Subject: bottom of the wafer dryer, a square water vessel for the last rinse. The water must pick up no metal.

The four walls are 9.5 mm thick, stand on this part and measure 324 mm square outside. From the centre:

- A dump valve closes the middle from below. Its plug has a flat face of 70 mm, a seal ring in a groove from 56.5 to 64.5 mm diameter, and a centring nose 48 mm across. A spring presses the plug up with 400 N. The valve's housing, 200 × 140 mm, is welded on from below round its outside, which lies 70 mm from the centre ahead, behind and to the left. It leaves a 90 mm chamber round the plug and a channel, 46 mm wide, that reaches 118 mm to the right; this part roofs both.
- A slow drain 115 mm ahead and the water inlet 115 mm behind, both with a 10.2 mm bore, are joined from below.
- Two ribs under the cassette's nest stand 40 mm ahead and behind.

Water, alcohol vapour and nitrogen at up to 80 °C touch it. 12 a year.

No metal may touch the last rinse, so the floor is PVDF, routed from 9.5 mm sheet. That is the walls' thickness, which suits welding them together. At 324 mm square it ends flush with their outsides.

The dump port is 50 mm. The plug's 48 mm nose enters with 1 mm all round, and 3.25 mm of flat floor remain between the port and the seal's groove. The underside is itself the valve's seat, so it stays plain there. The plug bears on about 1,125 mm² beside its groove: 400 / 1,125 = 0.36 MPa.

The spring pushes the floor up, away from the housing, so only the housing's weld holds it, 70 mm from the centre at the nearest and some 40 mm outside the force. Taken as a ring from the port to the weld, 45 mm wide, the floor bends at 400 × 40 / (2π) / (45 × 9.5² / 6) = 3.8 MPa on average, and at up to about 7 MPa at the port's edge. PVDF at 80 °C bears some 10 MPa for years, and the floor outside the weld helps, so 9.5 mm is enough, though without much to spare.

The slow drain and the inlet are 10.2 mm holes, equal to the bores below them, without a step.

The model, in FreeCAD:

```python
"""Dryer floor."""

import FreeCAD as App
import Part
from FreeCAD import Vector

LINE_BORE = 10.2
DRYER = 305
DRYER_T = 9.5
DRYER_OUT = DRYER + 2 * DRYER_T
WATER_Y = 115
DUMP_PORT = 50

w = DRYER_OUT
h = DRYER_OUT
t = DRYER_T
drilled = [(DUMP_PORT, [(0, 0)]), (LINE_BORE, [(0, -WATER_Y), (0, WATER_Y)])]

part = Part.makeBox(w, h, t, Vector(-w / 2, -h / 2, 0))
for d, at in drilled:
    for x, y in at:
        part = part.cut(Part.makeCylinder(d / 2, t + 2, Vector(x, y, -1)))

result = part
Part.show(result)
```
